A transformer coil is lowered over its core limb with some play, which is then filled so that the coil can't shift. This part fills the narrow front and rear sides. Heights are from the coil's foot.

- Limb: flat face 80 mm wide. Glass bands round it stand 0.5 mm proud, the highest at 455 mm.
- Coil: its paper tube is 490 mm high and 1.5 mm thick, with a flat inside 80 mm wide, 3 mm from the bands.
- In front, a copper bar runs up just outside the tube and bends forward at 550 mm. Above the tube it needs backing, because a short circuit pushes it towards the limb.
- A steel clamp begins at 572 mm.
- Short circuit: the coil presses inwards with up to 6.3 MPa.
- It is driven in from above by hand, then dried and kept in oil at up to 100 °C.
- Two per limb, three limbs, 200 transformers: 1200 a year.

Inside the tube the gap is fixed at 3 mm, so the choices left are material, width, length and the shape of the top. Pressboard insulates, soaks up oil and bears 6.3 MPa across its thickness. It is also stiff enough to be driven down a long, narrow gap. Each piece is simply cut off a strip, and two short strips are glued on at its top.

The width is 78 mm, 1 mm less on each side than the flats of limb and tube, so it doesn't ride up on the tube's round corners.

The length is 550 mm, though the coil's tube is only 490 mm high. The extra 60 mm stands behind the copper bar up to its bend. With a piece as short as the tube, that stretch of bar would have nothing behind it when a short circuit pushes it in. A plain 3 mm piece wouldn't hold the bar there either: above the tube its 1.5 mm wall is missing in front of the packing, and a 0.5 mm band behind it, so the bar could still give by 2 mm. The top 60 mm is therefore thicker. Two strips of pressboard, 78 mm wide and 60 mm high, are glued on with casein before the piece is driven in: one of 1.5 mm towards the coil and one of 0.5 mm towards the limb. With the 3 mm between them they make 5 mm, which is all the room from limb to bar. The thicker strip comes to rest on the tube's top edge, and so sets the height of the piece. The top still ends 22 mm below the steel clamp.

Front and rear take the same piece, so none can be mixed up. With its thicker strip towards the limb it would lack 1 mm of room there, and jam.

The part in CadQuery (millimetres):

```python
"""End packing, drawn lying flat: Y runs up the limb from the coil's foot at Y = -275, and the side on the bands is at Z = 0."""

import cadquery as cq

PACKETS = ((200, 113), (190, 124), (175, 135), (155, 144), (135, 150), (110, 154), (80, 157))  # strip width, half depth
CORE_Y = PACKETS[-1][1]
LIMB_BAND_T = 0.5
CORNER_Y = 94
CORE_TUBE = (66.5, 68)
END_PACKING_W, END_PACKING_T = 78, CORNER_Y + CORE_TUBE[0] - CORE_Y - LIMB_BAND_T
END_PACKING_L = 550  # it reaches up behind the copper bar to its bend
COIL_H = 490  # the tube's height
HEAD_H, HEAD_T = END_PACKING_L - COIL_H, LIMB_BAND_T + END_PACKING_T + CORE_TUBE[1] - CORE_TUBE[0]  # above the tube it fills the room from limb to bar

# The head: a strip glued on each side, the thicker one towards the coil, where it rests on the tube's top edge
head = cq.Workplane("XY", origin=(0, (END_PACKING_L - HEAD_H) / 2, -LIMB_BAND_T)).rect(END_PACKING_W, HEAD_H).extrude(HEAD_T)

result = cq.Workplane("XY").rect(END_PACKING_W, END_PACKING_L).extrude(END_PACKING_T).union(head)
```
